The forearm of a door closer is adjustable in length; this is its inner half. Take the cross rivet at the frame end as datum.

There the part sits between two steel legs, 2.9 mm apart and 11 mm high, and pivots on a Ø4 rivet so that the forearm can tilt a little. The pivot behind the rivet is a ring whose legs start to spread about 9 mm from the rivet.

The other half is a tube with an M8 thread, 42 mm deep from its mouth. The mouth stands 71 mm from the datum as delivered, and the fitter may bring it to 52 or let it out to 81. A 4 mm thin nut locks against the mouth. At least 12 mm of thread must stay engaged. The rivets of the complete forearm are then about 189 mm apart, and it may be pushed with 1,100 N. It is visible, indoors. We need 100,000 a year.

The shortest setting fixes the length: the mouth at 52 plus 42 mm of thread puts the end at 94 mm. At the longest setting 13 mm is still engaged.

Mild steel S235 wire is enough, and it can be both flattened and thread-rolled. The wire is Ø7.14, close to the pitch diameter of M8, so rolling raises the full thread without cutting. The thread runs from 21 mm to the end, which leaves the lock nut room at every setting.

The frame end is pressed flat to 2.86 mm, to fit between the legs. It stays 14 mm wide, as the metal spreads, so no trimming is needed. The flat is 12 mm long and has a 4.1 mm hole 6.5 mm from its end.

Buckling is no danger. Let out fully, the forearm is 199 mm long between its rivets, and 234 mm between the upright pivots that lie 17.5 mm beyond them. Even if the whole 234 mm were only the thread's 6.5 mm core, it would take about 3,300 N. Zinc plating covers the thread and the visible part.

The part in FreeCAD (millimetres):

```python
"""Rod."""

import FreeCAD as App
import Part
from FreeCAD import Vector

RIVET_HOLE = 4.1
ROD_THREAD, ROD_D, ROD_PLAIN = 8, 7.14, 21  # M8 rolled on 9/32 inch wire, its pitch diameter
ROD_END = 94  # inside the tube
TONGUE_END = -6.5
ROD_TONGUE_L = 12
ROD_TONGUE = 0.4 * ROD_D
ROD_FLAT = 1.96 * ROD_D

X = Vector(1, 0, 0)


def make_tongue(d, thick, wide, length):
    """The rod's flattened end; origin in the rivet's hole."""
    root = TONGUE_END + length
    flat = Part.makeBox(length, thick, wide, Vector(TONGUE_END, -thick / 2, -wide / 2))
    corners = [
        Vector(root, -thick / 2, -wide / 2),
        Vector(root, thick / 2, -wide / 2),
        Vector(root, thick / 2, wide / 2),
        Vector(root, -thick / 2, wide / 2),
    ]
    rectangle = Part.makePolygon(corners + corners[:1])
    circle = Part.Wire(Part.makeCircle(d / 2))
    # turns x to y, y to z and z to x, so the circle's seam lies at +y
    circle.Placement = App.Placement(Vector(root + 1.2 * d, 0, 0), App.Rotation(Vector(1, 1, 1), 120))
    tongue = Part.makeLoft([rectangle, circle], True, False).fuse(flat)
    hole = Part.makeCylinder(RIVET_HOLE / 2, d, Vector(0, -d / 2, 0), Vector(0, 1, 0))
    return tongue.cut(hole)


tongue, start = make_tongue(ROD_D, ROD_TONGUE, ROD_FLAT, ROD_TONGUE_L), TONGUE_END + ROD_TONGUE_L + 1.2 * ROD_D
plain = Part.makeCylinder(ROD_D / 2, ROD_PLAIN - start, Vector(start, 0, 0), X)
thread = Part.makeCylinder(ROD_THREAD / 2, ROD_END - ROD_PLAIN, Vector(ROD_PLAIN, 0, 0), X)
rod = plain.fuse(thread).fuse(tongue)

result = rod
Part.show(result)
```
